A six-axis robot arm stands on a kiosk's counter, and this part ties its foot to the steel frame below. It joins two parallel rails, 40 mm high with facing sides 160 mm apart, level with their tops and centred on the arm's axis. Between the rails' tops and the foot lie the counter's 2 mm sheet and an 8 mm riser, both with clearance round bolts and dowels. From that axis, with angles taken from the rails' direction, the foot has M6 bolts on a 108 mm circle at 65, 155, 245 and 335°, reaching 11 mm below the rails' tops, and 5 mm dowels on the same circle at 110 and 290°; a plug 26 mm across passes down the middle. The arm brings 90 N m of tipping and 82 N m of twist at peak, and 200 are needed a year.

A flat S235 plate, 160 x 160 x 12, fills the gap and is welded to both rails. The thickness follows from the bolts: they reach 11 mm down, and in 12 mm all of that is thread. If one opposite pair takes all the tipping, a bolt sees 90 / 0.108 = 830 N, which is little for M6.

The weakest section runs through the central hole, where 130 of the 160 width is left. Even if all 90 N m bent that one section, the stress would be 90,000 / (130 × 12² / 6) = 29 MPa. Friction takes the twist: tightened to 10 N m, each bolt clamps with about 10 / (0.2 × 0.006) = 8,300 N, and at a friction of 0.1 the four hold 4 × 8,300 × 0.1 × 0.054 = 180 N m against 82. The dowels only place the foot. Alone they would carry 82 / 0.108 = 760 N each, which is 39 MPa in shear, but across the 10 mm of sheet and riser, with their tops free to tilt in the foot's 5.2 mm holes, also 760 × 10 / 12.3 = 620 MPa in bending, too much for plain steel pins under a twist that reverses. So the bolts must be tightened to that torque.

The blank is laser-cut with a 30 mm hole that clears the plug by 2 all round. Bolt holes are tapped and dowel holes reamed only after welding, because weld shrinkage would pull a finished pattern out of place.

The model, in build123d:

```python
"""Arm plate. The origin lies on the arm's axis in the plate's underside, 12 below the rails' tops; x runs along the rails and z up."""

import math
from build123d import *

TUBE = 40
ARM_PLATE = 12
ARM_RAIL_Y = (-300, -100)
FOOT_PCD = 108
FOOT_TURN = 65
DOWEL_GRIP = 0.02
CUT = Mode.SUBTRACT
Z = Vector(0, 0, 1)


def polar(radius, angle):
    return radius * math.cos(math.radians(angle)), radius * math.sin(math.radians(angle))


def facing(point, way):
    """A place on a face, with z out of the material."""
    return Plane(point, z_dir=way).location


def bolt_circle(pcd, count, start, z, way=Z):
    return [facing((*polar(pcd / 2, start + 360 * k / count), z), way) for k in range(count)]


def block(x0, x1, y0, y1, z0, z1, r=0, plane=Plane.XY, mode=Mode.ADD):
    """A rectangle with corners of radius r, extruded from z0 to z1."""
    with BuildSketch(plane.offset(z0)) as outline:
        with Locations(((x0 + x1) / 2, (y0 + y1) / 2)):
            RectangleRounded(x1 - x0, y1 - y0, r) if r else Rectangle(x1 - x0, y1 - y0)
    extrude(outline.sketch, z1 - z0, dir=plane.z_dir, mode=mode)


def slab(wide, high, z0, z1, r=0, plane=Plane.XY, mode=Mode.ADD):
    block(-wide / 2, wide / 2, -high / 2, high / 2, z0, z1, r, plane, mode)


def disc(d, z0, z1, bore=0, at=((0, 0),), plane=Plane.XY, mode=Mode.ADD):
    """Circles or rings, extruded from z0 to z1."""
    with BuildSketch(plane.offset(z0)) as outline:
        with Locations(*at):
            Circle(d / 2)
            if bore:
                Circle(bore / 2, mode=CUT)
    extrude(outline.sketch, z1 - z0, dir=plane.z_dir, mode=mode)


def outline_of(points, plane):
    with BuildSketch(plane) as outline:
        with BuildLine():
            Polyline(*points, close=True)
        make_face()
    return outline.sketch


def turned(*steps, mode=Mode.ADD):
    """A half section of (diameter, z), or (diameter, z, chamfer), revolved about z."""
    corners, points = [Vector(s[0] / 2, s[1]) for s in steps], []
    for k, (corner, step) in enumerate(zip(corners, steps)):
        beside = corners[k - 1], corners[(k + 1) % len(corners)]
        points += [corner + (b - corner).normalized() * step[2] for b in beside] if len(step) > 2 else [corner]
    revolve(outline_of(points, Plane.XZ), Axis.Z, mode=mode)


def holes(places, d, depth, blind=False, sink=0):
    """Drilled holes; a blind one ends in the drill's point."""
    mouth = [(sink + 0.4, 0.2), (d, (d - sink) / 2)] if sink else [(d, 0)]
    with BuildPart() as tool:
        turned((0, mouth[0][1]), *mouth, (d, -depth), (0, -depth - 0.3 * d * blind))
    with Locations(*places):
        add(tool.part, mode=CUT)


def foot_pattern(t, bolt, dowel, x=0, y=0):
    """Bolts, dowels and the cable way under an arm."""
    holes([Pos(x, y) * p for p in bolt_circle(FOOT_PCD, 4, FOOT_TURN, t)], bolt, t)
    holes([Pos(x, y) * p for p in bolt_circle(FOOT_PCD, 2, FOOT_TURN + 45, t)], dowel, t)
    disc(30, 0, t, at=[(x, y)], mode=CUT)


span = ARM_RAIL_Y[1] - ARM_RAIL_Y[0] - TUBE
with BuildPart() as part:
    slab(span, span, 0, ARM_PLATE, 2)
    foot_pattern(ARM_PLATE, 6, 5 - DOWEL_GRIP)

result = part.part
```
